This part is the palm grip and pressure housing of a 517 bar grease valve; 10,000 are needed a year. Depths run down the axis from the face under the packing plug's head. The plug's M12 x 1 thread spans 2 to 14 and its nose ends at 21; a 10 mm washer and seal follow to 27. The outlet pipe, 1/8 NPTF male, points forward, rising 15 degrees; its axis crosses at 38.5 and its tip stops 5 mm from the axis. A 3.95 mm rod has an 8.5 mm collar, 6 mm across two flats, which must stop at 61 against 630 N without closing the way up. An 11.3 mm guide spans 85.7 to 95.7. A 16 mm gasket seats at 94.3, pressed by an M18 x 1.5 bushing threaded from 107 to 126, whose head starts at 129. Steel pivot plates stand 22 mm apart at the top and reach down to 20, and a steel hand rest 11 mm behind the axis reaches down to 41. The lever's heel strikes the top front corner at 45 degrees with 1.4 kN.

The plates and hand rest are best welded on, so the body is S355, turned and drilled from 25 mm bar and zinc plated after welding. The widest bore that grease fills is 12.1 mm, which leaves 6.4 mm of wall. At 1.5 times working pressure the hoop stress is 77.6 × (25² + 12.1²)/(25² − 12.1²) = 125 MPa.

The bores step down from both ends, so each shoulder is cut from an open side. The 7 mm riser catches the collar on about 10 mm², or 61 MPa, yet stays open beside its flats. Three flats at the top, each 11 mm from the axis, seat the plates and the hand rest. A 45 degree bevel takes the heel. The taper port starts from a spot face, which gives its thread a square mouth. The body is 128 mm long and ends 1 mm short of the bushing's head, so the clamp force goes into the gasket. The foot is turned down to 22.5 mm.

The part in OpenSCAD (millimetres):

```openscad
// Body. z runs up from the foot, so the brief's datum, the top face, is at z = 128; the front is toward -x.
// Depths named here count from the end that they are cut from.

$fn = 96;
EPS = 0.01;

NPT_1_8 = [10.13, 0.941];  // outlet, 1/8 NPTF: major diameter at the gauge plane, which is the port's mouth, and pitch
TAPER = 1 / 16;
PIPE_THREAD_DEEP = 0.68;
M18 = [18, 1.5];
M12 = [12, 1];
BODY_D = 25;
BODY_L = 128;
BODY_FOOT_D = 22.5;
BODY_FOOT_L = 14;
SEAT_BORE = 16.5;
SEAT_DEPTH = 33.7;
BUSHING_TAP = 23.5;
GUIDE_BORE = 11.5;
GUIDE_DEPTH = 43.5;
SPRING_BORE = 10.5;
SPRING_DEPTH = 67;
RISER_D = 7;
PLUG_TAP = 16.5;
PLUG_CORE_DEPTH = 18;
GLAND_D = 10;
GLAND_DEPTH = 27.5;
// three flats at the top take the links and the hand rest
FLAT = 11;
LINK_FLAT_L = 20;
REST_FLAT_L = 41;
STOP_FLAT = 2.5;  // a bevel across the top front corner ends the lever's travel
PORT_H = 89.5;
PORT_RISE = 15;
PORT_FACE = 11.5;  // a spot face, so far from the body's axis, is the thread's mouth
PORT_FACE_D = 11.5;
PORT_TAP = 8;
PORT_CORE_DEPTH = 9.5;

function core(thread) = thread[0] - thread[1];

// Of a pipe thread, so far past its gauge plane.
function pipe_major(thread, depth) = thread[0] - TAPER * depth;

function pipe_core(thread, depth) = pipe_major(thread, depth) - 2 * PIPE_THREAD_DEEP * thread[1];

// The turned outline of a female pipe thread from its mouth inward, and of the tapered core beyond it.
function pipe_port(thread, length, depth, mouth = 0, way = 1) = [
    [thread[0], mouth],
    [pipe_major(thread, length), mouth + way * length],
    [pipe_core(thread, length), mouth + way * length],
    [pipe_core(thread, depth), mouth + way * depth]
];

BODY_OUT = [
    [BODY_FOOT_D - 1, 0],
    [BODY_FOOT_D, 0.5],
    [BODY_FOOT_D, BODY_FOOT_L - 1],
    [BODY_D, BODY_FOOT_L + 0.5],
    [BODY_D, BODY_L - 1],
    [BODY_D - 2, BODY_L]
];
BODY_IN = [
    [M18[0], -EPS],
    [M18[0], BUSHING_TAP],
    [SEAT_BORE, BUSHING_TAP],
    [SEAT_BORE, SEAT_DEPTH],
    [GUIDE_BORE + 0.6, SEAT_DEPTH],
    [GUIDE_BORE, SEAT_DEPTH + 0.8],
    [GUIDE_BORE, GUIDE_DEPTH],
    [SPRING_BORE, GUIDE_DEPTH],
    [SPRING_BORE, SPRING_DEPTH],
    [RISER_D, SPRING_DEPTH],
    [RISER_D, BODY_L - GLAND_DEPTH],
    [GLAND_D, BODY_L - GLAND_DEPTH],
    [GLAND_D, BODY_L - PLUG_CORE_DEPTH - 1.5],
    [core(M12), BODY_L - PLUG_CORE_DEPTH],
    [core(M12), BODY_L - PLUG_TAP],
    [M12[0], BODY_L - PLUG_TAP],
    [M12[0], BODY_L + EPS]
];
PORT_IN = concat(
    [[PORT_FACE_D, BODY_D], [PORT_FACE_D, PORT_FACE]],
    pipe_port(NPT_1_8, PORT_TAP, PORT_CORE_DEPTH, PORT_FACE, -1)
);

// Revolves a turned outline about z.
module turn(outline) {
    rotate_extrude()
        polygon(concat(
            [[0, outline[0][1]]],
            [for (p = outline) [p[0] / 2, p[1]]],
            [[0, outline[len(outline) - 1][1]]]
        ));
}

module link_flats() {
    for (y = [FLAT + 2, -FLAT - 2])
        translate([-BODY_D / 2, y - 2, BODY_L - LINK_FLAT_L])
            cube([BODY_D, 4, LINK_FLAT_L + EPS]);
}

module rest_flat() {
    translate([FLAT, -BODY_D / 2, BODY_L - REST_FLAT_L])
        cube([4, BODY_D, REST_FLAT_L + EPS]);
}

module stop() {
    translate([STOP_FLAT - BODY_D / 2, 0, BODY_L])
        rotate([90, 0, 0])
            linear_extrude(height = 2 * BODY_D, center = true)
                polygon([
                    [STOP_FLAT, STOP_FLAT],
                    [-2 * STOP_FLAT, -2 * STOP_FLAT],
                    [-2 * STOP_FLAT, STOP_FLAT]
                ]);
}

module port() {
    translate([0, 0, PORT_H])
        rotate([0, PORT_RISE - 90, 0])
            turn(PORT_IN);
}

difference() {
    turn(BODY_OUT);
    turn(BODY_IN);
    link_flats();
    rest_flat();
    stop();
    port();  // outlet, 1/8 NPTF female
}
```
